Behind a drone's camera, a flat, nearly upright wall has a vent opening 12 mm wide and 40 mm high, with 2 mm corner radii. A water-repellent membrane, 18 × 56 mm with 3 mm corner radii and 0.2 mm thick, is stuck over it, centred on the opening.

Design the guard that goes over the membrane. It should hold the membrane's border flat against the wall and keep fingers and flying grit off it. Rain that runs down the wall should be led away from the openings. Leave at least 200 mm² open to the air.

The wall is flat for the membrane's full size. Expect sun, rain and constant vibration from the rotors. Make 40,000 a year.

The guard takes the membrane's own outline, 18 × 56 mm, so that it presses on all of the border: 3 mm at the sides and 8 mm at the ends. That border is also the bonding area.

Seven slots, 12 × 3 mm at 6 mm pitch, fit the 40 mm opening and give 7 × 34 = 238 mm² of air.

The plate is only 1 mm thick, so each bar carries a rib, 0.9 mm wide, that stands 0.8 mm proud. The ribs stiffen the bars against vibration. They are 15 mm long, 1.5 mm more than the slot at each end, so water running down the wall meets a ledge above every slot. A level ledge only 0.8 mm deep lets water spill over it toward the slots, though, so the top rib is a gable instead, 2 mm proud. It falls from 26 mm above the plate's middle to 21 mm at both side edges, so that the water runs down beside the slots.

Injection moulding in PA6-GF30 makes plate and ribs in one shot. Everything draws in one direction, and the ribs have 1° of draft.

CAD program (FreeCAD, mm):

```python
"""Bay louvre: the vent's guard, drawn lying flat. Its back is at z = 0, centred on the opening; y points up the wall and z out of it."""

import math
import FreeCAD as App
import Part
from FreeCAD import Vector

DRAFT = 1
LOUVRE_SIZE = (18, 56, 1)
LOUVRE_OPENING = (12, 40)
LOUVRE_SLATS = 7
LOUVRE_PITCH = 6
LOUVRE_GABLE = (26, 21, 2)  # heights of its ridge and its ends above the plate's middle, and how far it stands proud


def tan(degrees):
    return math.tan(math.radians(degrees))


def outline(points, z):
    corners = [Vector(x, y, z) for x, y in points]
    return Part.makePolygon(corners + corners[:1])


def oblong(x0, x1, y0, y1, z, grow=0):
    return outline([(x0 - grow, y0 - grow), (x1 + grow, y0 - grow), (x1 + grow, y1 + grow), (x0 - grow, y1 + grow)], z)


def ruled(sections):
    """A solid with straight sides through its sections."""
    return Part.makeLoft(sections, True, True)


def pad(x, y, size, root, tip, draft=DRAFT):
    """A drafted rib that has its size at the tip and grows toward the root."""
    sides = (x - size[0] / 2, x + size[0] / 2, y - size[1] / 2, y + size[1] / 2)
    return ruled([oblong(*sides, root, abs(tip - root) * tan(draft)), oblong(*sides, tip)])


def slot(y, length, width, height):
    r = width / 2
    x = length / 2 - r
    edges = [
        Part.LineSegment(Vector(-x, y - r, 0), Vector(x, y - r, 0)).toShape(),
        Part.Arc(Vector(x, y - r, 0), Vector(x + r, y, 0), Vector(x, y + r, 0)).toShape(),
        Part.LineSegment(Vector(x, y + r, 0), Vector(-x, y + r, 0)).toShape(),
        Part.Arc(Vector(-x, y + r, 0), Vector(-x - r, y, 0), Vector(-x, y - r, 0)).toShape(),
    ]
    return Part.Face(Part.Wire(edges)).extrude(Vector(0, 0, height))


def gable(z, grow=0):
    """Outline of the top rib, which leads water to the side edges; it ends 0.1 short of them, to leave room for its draft."""
    ridge, eaves, _ = LOUVRE_GABLE
    x = LOUVRE_SIZE[0] / 2 - 0.1
    slope, end = (ridge - eaves) / x, x + grow
    foot, half = ridge - end * slope, (0.9 / 2 + grow) * math.hypot(1, slope)
    return outline([(-end, foot - half), (0, ridge - half), (end, foot - half), (end, foot + half), (0, ridge + half), (-end, foot + half)], z)


louvre = Part.makeBox(*LOUVRE_SIZE, Vector(-LOUVRE_SIZE[0] / 2, -LOUVRE_SIZE[1] / 2, 0))
louvre = louvre.makeFillet(3, [e for e in louvre.Edges if abs(e.CenterOfMass.z - LOUVRE_SIZE[2] / 2) < 0.01])
for k in range(LOUVRE_SLATS):
    louvre = louvre.cut(slot((k - (LOUVRE_SLATS - 1) / 2) * LOUVRE_PITCH, LOUVRE_OPENING[0], 3, LOUVRE_SIZE[2]))

ribs = [pad(0, (k - LOUVRE_SLATS / 2) * LOUVRE_PITCH, (LOUVRE_SIZE[0] - 3, 0.9), 0.5, LOUVRE_SIZE[2] + 0.8) for k in range(LOUVRE_SLATS)]
top = LOUVRE_SIZE[2] + LOUVRE_GABLE[2]
ribs.append(ruled([gable(0.5, (top - 0.5) * tan(DRAFT)), gable(top)]))

result = louvre.multiFuse(ribs)
Part.show(result)
```
